A magnet rotor is built from thin steel sheets, with eight magnet rows between eight iron poles. A plate at each end closes the magnet pockets and clamps the sheets.

- Shaft seat 20.02 mm across, which the plate must slide over.
- Eight pins, 3 mm across, run through the poles at 17.5 mm radius, 45° apart, and are to be held at both ends.
- Clamping force 3.7 kN. At the front it comes from a shaft collar 25 mm across, at the rear from a disc spring 31.5 mm across.
- The pockets reach 20.9 mm from the axis.
- The plate turns inside a 46 mm stator bore at 3000 rpm and must not touch it.
- It must not carry flux from pole to pole.
- Balancing putty is stuck to its outer face.
- Up to 3 mm of length at each end.
- 24,000 a year.

Ordinary steel would bridge the poles and waste the magnets' flux, so the plate is stainless 304, which is practically non-magnetic. A flat disc does everything else, and one stroke of a compound die cuts outline, bore and holes together, so they stay true to each other. Tumbling takes off the burrs.

The outside is 44.6 mm. That covers the pockets with 1.4 mm to spare and leaves 0.7 mm a side in the stator's bore.

The bore is 20.1 mm, so the plate slides over the seat but stays centred within 0.04 mm. The pin holes are 3.1 mm, with room for glue.

At 2 mm thick the plate gives the pins a useful length to be bonded in. Under the collar the pressure is 3700 N on 174 mm², or 21 MPa, so the face will not be dented. Front and rear plates are the same.

The model, in OpenSCAD:

```openscad
// Rotor end plate.

$fn = 96;

POLES = 8;
PIN_HOLE = 3.1;
PIN_R = 17.5;
PLATE_D = 44.6;
PLATE_BORE = 20.1;
PLATE_T = 2;

linear_extrude(PLATE_T)
    difference() {
        circle(d = PLATE_D);
        circle(d = PLATE_BORE);
        for (k = [0 : POLES - 1])
            rotate((k + 0.5) * 360 / POLES)
                translate([PIN_R, 0])
                    circle(d = PIN_HOLE);
    }
```
